One of two sliding fingers of a gripper, this part pinches flat or round work with 8 N at tips 41.5 mm below a 5 mm cross rod, on which it rides by an LM5 ball bush (10 × 15 mm). With the rod's axis, the grip plane and the upright stem's centre plane as datums, a link pivots 9.6 mm out and 14 mm down, its bearings' 4.6 mm inner rings starting 6.8 mm in front and held by an M3 screw with 4 mm of thread projecting; a cylinder's bracket, with M3 threads 9 mm behind, 3 mm above and 5 mm below, seats 6 mm out, its edge 6.5 mm behind. A fixed block reaches 3.5 mm out and 10 mm down, the cylinder starts 13.5 mm behind, and 10 mm is free above the rod; the work must be held on the stem's centre plane, and 3,000 are made yearly.

The jaw must carry a guide, a pivot and a cylinder, yet end in a slim tip. I mill it in one piece from 6061-T6 and black anodise it, so no joint lies between bush and tip.

The carrier starts 4.5 mm from the grip plane, 1 mm clear of the fixed block, and is 9.5 mm wide. Its bore is 10.02 mm for bonding, with a 0.5 mm lip to stop the bush. An ear behind it takes the bracket: the seat is 6 mm out, the jaw's back locates the edge, and two counterbored screws enter from the outer side.

From 20.5 mm down, the finger is 4 mm thick and centred, so it pinches on the stem's plane. At the throat, 8 × 20.5 = 164 N·mm on 4 × 5.7 mm gives 7.6 MPa. A hollow of 5 mm radius, 1.6 deep, seats round work above a flat tip.

The pivot's boss is 0.3 mm high and touches the inner ring alone.

The model, in OpenSCAD:

```openscad
// Right jaw.

$fn = 96;

eps = 0.01;
BREAK = 0.3;
BOND_GAP = 0.02;  // for retaining compound round ball bushes and bearings, whose thin rings a safe press would pinch
DRILL_POINT = 118;
M3 = 3;
M3_PITCH = 0.5;
M3_CLEAR = 3.4;
HEAD_H = 3;
HEAD_SEAT_D = 6;
BUSH_D = 10;
BUSH_END_D = 8;
BUSH_LIP = 0.5;  // the shoulder at the bottom of each seat
BUSH_SEAT_D = BUSH_D + BOND_GAP;
ROD_Z = 41.5;  // cross rod over the finger tips
LOWER_X = 9.6;
LOWER_Z = -14;
INNER_RING_D = 4.6;
PIVOT_BOSS_D = INNER_RING_D;  // bears on the inner ring alone
PIVOT_BOSS_H = 0.3;
PIVOT_TAP = 4.8;
PIVOT_DRILL = 5.6;
JAW_IN = 4.5;
JAW_OUT = 14;
JAW_TOP = 7;
JAW_KNEE = -6.5;
JAW_T = 13;  // the carrier, front to back
JAW_BEVEL = 2;  // the carrier's top edge
FINGER_Z = -20.5;  // the carrier's step down to the finger
FINGER_T = 4;  // narrow, so that the tips pinch the work on the stem's axis
TIP_R = 4;
TIP_ANGLE = 67;  // the flank is one arc that leaves the tip at this angle
THROAT_Z = -21;
FINGER_RELIEF = 0.6;
NOTCH_Z = -35;
NOTCH_R = 5;
NOTCH_DEPTH = 1.6;
EAR_BACK = 13;  // rear extension that takes the bracket
EAR_BOTTOM = -9;
EAR_SCREW_Y = 9;
EAR_SCREW_Z = [3, -5];
CYL_X = 6;

function point_length(d) = d / 2 / tan(DRILL_POINT / 2);

function arc_point(centre, r, a) = centre + r * [cos(a), sin(a)];

// Cutter from z = 0 down: a bore with its lead-in.
module bore(d, length, mouth = BREAK) {
    r = d / 2;
    rotate_extrude()
        polygon([[0, eps], [r + mouth + eps, eps], [r, -mouth], [r, -length], [0, -length]]);
}

// Cutter from z = 0 down: the thread, the core hole under it and the drill's point.
module blind_thread(d, pitch, tapped, drilled) {
    core = d - pitch;
    rotate_extrude()
        polygon([
            [0, eps], [d / 2, eps], [d / 2, -tapped], [core / 2, -tapped],
            [core / 2, -drilled], [0, -drilled - point_length(core)]
        ]);
}

// Cutter from z = 0 down through that width: the seat of a ball bush, and the lip that it stops on.
module bush_seat(width) {
    bore(BUSH_SEAT_D, width - BUSH_LIP);
    translate([0, 0, -width - eps])
        cylinder(d = BUSH_END_D, h = width + eps);
}

// Cutter from z = 0 down: a screw's clearance hole and the seat of its head.
module counterbore_hole(depth) {
    translate([0, 0, -depth - eps])
        cylinder(d = M3_CLEAR, h = depth + 2 * eps);
    translate([0, 0, -HEAD_H])
        cylinder(d = HEAD_SEAT_D, h = HEAD_H + eps);
}

// Side view: x, z.
module jaw_outline() {
    tip_steps = 24;
    flank_steps = 32;
    tip_centre = [0, TIP_R - ROD_Z];
    start = TIP_ANGLE - 90;
    tip_end = arc_point(tip_centre, TIP_R, start);
    chord = [JAW_OUT, JAW_KNEE] - tip_end;
    turn = atan2(chord[1], chord[0]) - TIP_ANGLE;  // half of the flank's sweep
    flank_r = norm(chord) / (2 * sin(turn));
    flank_centre = arc_point(tip_end, -flank_r, start);

    difference() {
        polygon(concat(
            [
                [0, -ROD_Z]
            ],
            [for (i = [1 : tip_steps]) arc_point(tip_centre, TIP_R, -90 + TIP_ANGLE * i / tip_steps)],
            [for (i = [1 : flank_steps - 1]) arc_point(flank_centre, flank_r, start + 2 * turn * i / flank_steps)],
            [
                [JAW_OUT, JAW_KNEE], [JAW_OUT, JAW_TOP], [JAW_IN, JAW_TOP], [JAW_IN, THROAT_Z],
                [FINGER_RELIEF, THROAT_Z], [FINGER_RELIEF, NOTCH_Z], [0, NOTCH_Z]
            ]
        ));
        translate([0, THROAT_Z])
            circle(JAW_IN);
        translate([NOTCH_DEPTH - NOTCH_R, NOTCH_Z])
            circle(NOTCH_R);
    }
}

module carrier_outline() {
    intersection() {
        jaw_outline();
        translate([0, FINGER_Z])
            square([2 * JAW_OUT, ROD_Z]);
    }
}

// Extrudes a side view from y = front to y = back.
module slab(front, back) {
    translate([0, back, 0])
        rotate([90, 0, 0])
            linear_extrude(back - front)
                children();
}

module carrier() {
    hull() {
        slab(BREAK - JAW_T / 2, JAW_T / 2)
            carrier_outline();
        slab(-JAW_T / 2, JAW_T / 2)
            offset(delta = -BREAK)
                carrier_outline();
    }
}

module ear() {
    slab(JAW_T / 2 - eps, EAR_BACK)
        intersection() {
            jaw_outline();
            translate([CYL_X, EAR_BOTTOM])
                square([JAW_OUT, JAW_TOP - EAR_BOTTOM]);
        }
}

module top_bevel() {
    rotate([90, 0, 90])
        linear_extrude(JAW_OUT + eps)
            polygon([
                [-JAW_T / 2 - eps, JAW_TOP + eps],
                [-JAW_T / 2 - eps, JAW_TOP - JAW_BEVEL - eps],
                [JAW_BEVEL - JAW_T / 2 + eps, JAW_TOP + eps]
            ]);
}

difference() {
    union() {
        slab(-FINGER_T / 2, FINGER_T / 2)
            jaw_outline();
        carrier();
        ear();
        translate([LOWER_X, -JAW_T / 2 + eps, LOWER_Z])
            rotate([90, 0, 0])
                cylinder(d = PIVOT_BOSS_D, h = PIVOT_BOSS_H + eps);
    }
    top_bevel();
    translate([JAW_OUT, 0, 0])
        rotate([0, 90, 0])
            bush_seat(JAW_OUT - JAW_IN);
    for (z = EAR_SCREW_Z)
        translate([JAW_OUT, EAR_SCREW_Y, z])
            rotate([0, 90, 0])
                counterbore_hole(JAW_OUT - CYL_X);
    translate([LOWER_X, -JAW_T / 2 - PIVOT_BOSS_H, LOWER_Z])
        rotate([90, 0, 0])
            blind_thread(M3, M3_PITCH, PIVOT_TAP, PIVOT_DRILL);
}
```
